A stepper motor and several plugs sit inside the left end of a hollow gantry beam. The part closes the opening behind them and carries the connector for the moving head.

Datum: the beam's left end at mid-height, on its rear face; x to the right, y up.

- Opening: x 0 to 119, y ±44. A post stands against the beam's end.
- M3 threads in the beam at x 13 and 119, y ±51.
- Motor: 56.4 mm square, centred at x 35, y 0. It ends 26 mm inside the rear face, runs warm, and has no other air.
- Connector: round, for a 16 mm hole, reaching 12 mm inside, with a 19 mm nut. It must stand beside the motor, over the opening.
- Opened for service from behind.
- Indoor use, 300 a year.

Heat and the connector share one plate, so each gets its own half. Over the motor are seven slots, 48 x 4 mm, centred 4 mm from its axis. They open 7 × (44 × 4 + 12.6) = 1,320 mm².

The connector's 16.2 mm hole is at x 105, y -24. That is 42 mm right of the motor's side, and the nut still fits inside the opening's edge at 119.

The plate measures 130 x 114 mm. It starts 1 mm from the post and overlaps the opening by 13 mm above and below, where four M3 screws hold it. It is 2 mm thick, which gives the connector a firm seat.

I chose 5052 sheet, laser cut: the part is flat, and every opening comes from the same cut.

The model, in FreeCAD:

```python
"""Motor hatch. The origin is the middle of its outer face, 66 mm right of the beam's left end and 2 mm behind the beam's rear face; x to the right, y up, z into the beam."""

import FreeCAD as App
import Part
from FreeCAD import Vector

SIDES = (-1, 1)
CLEAR = {3: 3.4, 4: 4.5, 5: 5.5, 6: 6.6, 8: 9}


def pairs(a, b):
    return [(i * a, j * b) for i in SIDES for j in SIDES]


HATCH_L = 130
HATCH_W = 114
HATCH_T = 2
HATCH_SCREWS = [Vector(x, y, 0) for x, y in pairs(HATCH_L / 2 - 12, 51)]
HEAD_SOCKET_D = 16
HEAD_SOCKET_AT = Vector(39, -24, 0)


def slab(w, d, z0, z1, r):
    """A rectangle about the z axis, with corners of radius r, from z0 to z1."""
    box = Part.makeBox(w, d, z1 - z0, Vector(-w / 2, -d / 2, z0))
    corners = [e for e in box.Edges if e.BoundBox.ZLength > (z1 - z0) / 2]
    return box.makeFillet(r, corners)


def rod(d, z0, z1, place):
    return Part.makeCylinder(d / 2, z1 - z0, place + Vector(0, 0, z0))


def slot(place, length, width, z0, z1):
    x, r = length / 2, width / 2
    a, b = Vector(-x, -r, z0), Vector(x, -r, z0)
    c, d = Vector(x, r, z0), Vector(-x, r, z0)
    outline = Part.Wire([
        Part.LineSegment(a, b).toShape(),
        Part.Arc(b, Vector(x + r, 0, z0), c).toShape(),
        Part.LineSegment(c, d).toShape(),
        Part.Arc(d, Vector(-x - r, 0, z0), a).toShape(),
    ])
    return Part.Face(outline).extrude(Vector(0, 0, z1 - z0)).translated(place)


hatch = slab(HATCH_L, HATCH_W, 0, HATCH_T, 3)
cuts = [slot(Vector(-27, y, 0), 44, 4, 0, HATCH_T) for y in range(-30, 31, 10)]
cuts.append(rod(HEAD_SOCKET_D + 0.2, 0, HATCH_T, HEAD_SOCKET_AT))
cuts += [rod(CLEAR[3], 0, HATCH_T, p) for p in HATCH_SCREWS]
hatch = hatch.cut(cuts)

result = hatch
Part.show(result)
```
